- Guards a robot's wrist wiring where it passes through a spinning hollow shaft.
- Datum: the forearm's rear face on the roll axis; forward is positive.
- Forearm: Ø70 recess to 6 mm, then a wall with a Ø28 bore from 6 to 14 mm. The sleeve turns with it.
- Hollow shaft: bore Ø29, from 2 mm back to −92.5 mm, up to 2,830 rpm relative to the elbow. It is fitted after the sleeve.
- The reducer's body fills the recess to 4 mm, round the shaft; its bore there is Ø38.2. It turns with the forearm.
- Wiring: a bundle about 8.5 mm thick that twists ±180°. It must be anchored just ahead of the wall, within 25 mm.
- The wires may lean on the sleeve; it must not touch the shaft.
- 400 a year.

Wires will rub on this tube as they twist, so it is acetal: smooth, insulating and easy to turn from tube.

Ø27 outside leaves 1 mm all round inside the shaft. A 2 mm wall gives a Ø23 bore for the bundle. The sleeve reaches 9.5 mm past the shaft's far end, and its mouth there is chamfered.

It is held at one end only, by a Ø28.09 band pressed into the forearm's wall. A Ø44 collar stops against the wall. Acetal relaxes under a steady squeeze; if the band loses its grip, the sleeve can creep back. A Ø32 collar would then pass the Ø38.2 bore of the reducer's body, and after 2.2 mm rub on the end of the spinning shaft. At Ø44 it meets the reducer's body, which turns with the sleeve, after 0.2 mm, and stays 2 mm clear of the shaft. The free 108 mm would need 3 × 2,800 × 12,350 / 108³ = 82 N at its end to bend by the 1 mm gap, leaving aside any tilt in the press fit.

Ahead of the wall the tube is milled away to a tongue 18 mm long, and the wires are tied to it.

The model, in CadQuery:

```python
"""Cable sleeve, along x. The forearm's rear face lies at x = 330, and forward is +x."""

import cadquery as cq

NECK_END = 329
ROLL_BELT_X = 238
FORE_REAR = NECK_END + 1
SLEEVE_D, SLEEVE_BORE = 27, 23
SLEEVE_COLLAR = 44  # wider than the 38.2 bore of the reducer's body, which stops the sleeve short of the spinning shaft
FORE_WALL_X = FORE_REAR + 14
SLEEVE_END, SLEEVE_TIP = ROLL_BELT_X - 10, FORE_WALL_X + 22
SLEEVE_OUTSIDE = [
    (SLEEVE_END, SLEEVE_D / 2),
    (FORE_REAR + 4.2, SLEEVE_D / 2),
    (FORE_REAR + 4.2, SLEEVE_COLLAR / 2),
    (FORE_REAR + 6, SLEEVE_COLLAR / 2),
    (FORE_REAR + 6, (SLEEVE_D + 1.09) / 2),
    (FORE_WALL_X - 0.6, (SLEEVE_D + 1.09) / 2),
    (FORE_WALL_X, SLEEVE_D / 2),
    (SLEEVE_TIP, SLEEVE_D / 2),
]
SLEEVE_INSIDE = [
    (SLEEVE_TIP, SLEEVE_BORE / 2),
    (SLEEVE_END + 1, SLEEVE_BORE / 2),
    (SLEEVE_END, SLEEVE_BORE / 2 + 1),
]

# the wrist's cables are tied to what is left
sleeve_tongue = cq.Workplane("XY", origin=(FORE_WALL_X + 4, 0, 5 - SLEEVE_D / 2)).box(
    SLEEVE_TIP + 15 - (FORE_WALL_X + 4), 50, SLEEVE_D, centered=(False, True, False)
)

sleeve = (
    cq.Workplane("XY")
    .polyline(SLEEVE_OUTSIDE + SLEEVE_INSIDE)
    .close()
    .revolve(360, (0, 0, 0), (1, 0, 0))
    .cut(sleeve_tongue)
)

result = sleeve
```
